One horn of our tractor's handlebar ends in an open steel tube, 20 outside and 16 inside. A rubber grip, 33 outside and chamfered by 1 mm at its ends, is pushed over it and finishes flush with the tube's end. The other horn carries the throttle, so we need only one end piece per machine, 50 a year.

It should close the tube against water, cover the end of the rubber, and feel pleasant under the heel of a hand. Drivers wear wet gloves and sometimes hang on the grips: it must not come off under 400 N along the horn. The tube is clear inside for the last 40 mm.

Water and pull are both dealt with by bonding a plug into the tube. The plug is 15.8 in diameter, leaving 0.1 all round for adhesive, and 20 long. Less the 1 mm chamfer at its end, that gives about 940 mm² of bond, so 400 N load it with only 0.4 MPa.

The head is 33 across, the same as the grip, and 4 thick. It covers the tube and the rubber's end without a step for the glove to catch on. Its edges are chamfered by 1 mm for the hand, and so is the plug's end, to start it in the tube. Where head and rubber meet, their two chamfers leave a shallow V groove, 2 wide and 1 deep.

The shape is round and solid, so I turn it from 6061 bar in one piece. Anodising protects it from damp and sweat without a paint layer that hands would wear through.

CAD program (FreeCAD, mm):

```python
"""Grip cap."""

import FreeCAD as App
import Part
from FreeCAD import Vector

BAR_D = 20
BAR_WALL = 2
BAR_PLUG = BAR_D - 2 * BAR_WALL - 0.2  # cap and throttle are bonded into the tube
GRIP_D = 33

edge = 1
plug_r = BAR_PLUG / 2
grip_r = GRIP_D / 2

# The half section of a turned piece, each outer corner chamfered
points = [
    Vector(0, 0, -20),
    Vector(plug_r - edge, 0, -20),
    Vector(plug_r, 0, -20 + edge),
    Vector(plug_r, 0, 0),
    Vector(grip_r - edge, 0, 0),
    Vector(grip_r, 0, edge),
    Vector(grip_r, 0, 4 - edge),
    Vector(grip_r - edge, 0, 4),
    Vector(0, 0, 4),
]
section = Part.Face(Part.makePolygon(points + points[:1]))
cap = section.revolve(Vector(0, 0, 0), Vector(0, 0, 1), 360)

result = cap
Part.show(result)
```
